Rear wall of a bedside drawer, 2,000 a year. Heights count from the bare runners, which carry 0.5 mm of slippery tape.

The drawer's sides have outer faces 509 mm apart and lower edges at 0.5. Each ends in four rounded dovetail tails, 9 mm long and 13.8 mm wide at the tip, reaching 11.4 mm in from the outer face, at heights 29, 52.5, 76 and 99.5. A 6 mm bottom, 495 mm wide, enters 5 mm, underside at 12. A channel 40 mm wide, height 1 to 12, passes right through at the middle and ends 15 mm behind the inner face, flush.

Overhead tape lies at 113.5. The wall's rear edge rubs along it when the open drawer tips, and the wall may swell 1.2 mm. A stop 21 mm wide, reaching height 8, meets the inner face 45 mm off centre at up to 60 N. Guests' drawers get taken out and put back by cleaners.

The wall slides on tape and takes the stop's blow, so I choose ash, which is hard and tough. It is sawn to 509 x 111.5 x 15 mm. Its top is at 112, leaving 1.5 mm under the overhead tape for 1.2 mm of swelling.

With the rear raised by that 1.5 mm, the stop still overlaps the wall by 6 mm. Over 21 mm of width, 60 N is about 0.5 MPa.

Dovetail sockets 9 mm deep leave 6 mm of wood behind them. The groove for the bottom is 6.5 x 5.5 mm and stops short of the ends. The channel's notch is 40.2 mm wide and cut right through. These are routed from the inner face.

The board is then turned over for its rear edges. A 3 mm chamfer below is meant to lift the drawer onto the runners when it is put back, and a 1 mm chamfer above slides along the tape.

The lower chamfer cannot do its work alone. The channel's end is flush with the wall's rear face, at height 1, so if left square it strikes the front rail, which is level with the bare runners, as soon as the drawer is held more than 1 mm low; the wall's chamfer takes 3.5 mm. I therefore ask the channel's designer for a 3 mm chamfer on its lower rear edge too, before the drawer is made. That one reaches height 4, so the wall meets the rail first and lifts the channel clear.

CAD program (CadQuery, mm):

```python
"""Drawer back, lying flat: height runs along y, from the bare runners at y = 0."""

import cadquery as cq

WIDTH = 559
HEIGHT = 603
FIT = 0.2  # play in glued joints
EASE = 1  # eased edges
OVERHANG = 5
LAMINATE_T = 1
CORE_T = 22
TOP_Z = HEIGHT - LAMINATE_T - CORE_T
SIDE_T = 18
OPENING = WIDTH - 2 * OVERHANG - 2 * SIDE_T
RELIEF_D = 6
FRAME_T = 22
RUNNER_Z = 444  # the top of the drawer frame
GAP = 2  # at the ends of the front
HEAD_ROOM = 2  # over the front, which swells up to 1.5; the tape leaves 1.5 over the ash sides, which swell 1.2
TAPE_T = 0.5
DRAWER_W = OPENING - 2 * GAP
WALL_T, WALL_H = 12, TOP_Z - FRAME_T - HEAD_ROOM - RUNNER_Z - TAPE_T  # drawer sides
END_T, END_LEAD = 15, 3  # drawer back, and the chamfer that lifts it onto the runners
INSIDE_W = DRAWER_W - 2 * WALL_T
BOTTOM_T = 6
BOTTOM_Y = 12
GROOVE_W, GROOVE_DEEP = BOTTOM_T + 0.5, 5.5  # takes plywood at its thickest
GROOVE_Y, GROOVE_RUN = BOTTOM_Y + GROOVE_W / 2, INSIDE_W + 2 * GROOVE_DEEP
TAIL_D, TAIL_ANGLE, TAIL_L = 14, 14, 9  # half-blind machine dovetails
TAIL_FIRST, TAIL_PITCH, TAILS, TAIL_IN = 29, 23.5, 4, 4.5  # TAIL_IN: from the outer face to the centre of the round
TAIL_YS = [TAIL_FIRST + k * TAIL_PITCH for k in range(TAILS)]
CHANNEL_W = 40


def drawer_end(lift, height, thickness, notch_deep):
    """Drawer front or back, inner face on z = 0, with dovetail sockets, a stopped groove for the bottom and a notch for the channel."""
    board = cq.Workplane(origin=(0, lift, -thickness)).box(
        DRAWER_W, height, thickness, centered=(True, False, False)
    )
    sockets = (
        cq.Workplane(origin=(0, 0, -TAIL_L))
        .pushPoints([(x, y) for x in (-DRAWER_W / 2, DRAWER_W / 2) for y in TAIL_YS])
        .slot2D(2 * TAIL_IN + TAIL_D, TAIL_D)
        .extrude(TAIL_L, taper=TAIL_ANGLE)
    )
    groove = (
        cq.Workplane(origin=(0, GROOVE_Y, 0))
        .slot2D(GROOVE_RUN + GROOVE_W, GROOVE_W)
        .extrude(-GROOVE_DEEP)
    )
    notch = (
        cq.Workplane()
        .rect(CHANNEL_W + FIT, 2 * (BOTTOM_Y + GROOVE_W))
        .extrude(-notch_deep)
        .edges("|Z")
        .fillet(RELIEF_D / 2)
    )
    return board.cut(sockets).cut(groove).cut(notch)


back = drawer_end(TAPE_T, WALL_H, END_T, END_T)
for row, size in (("<Y", END_LEAD), (">Y", EASE)):  # the lower and upper rear edges
    back = back.faces("<Z").edges(row).chamfer(size)

result = back
```
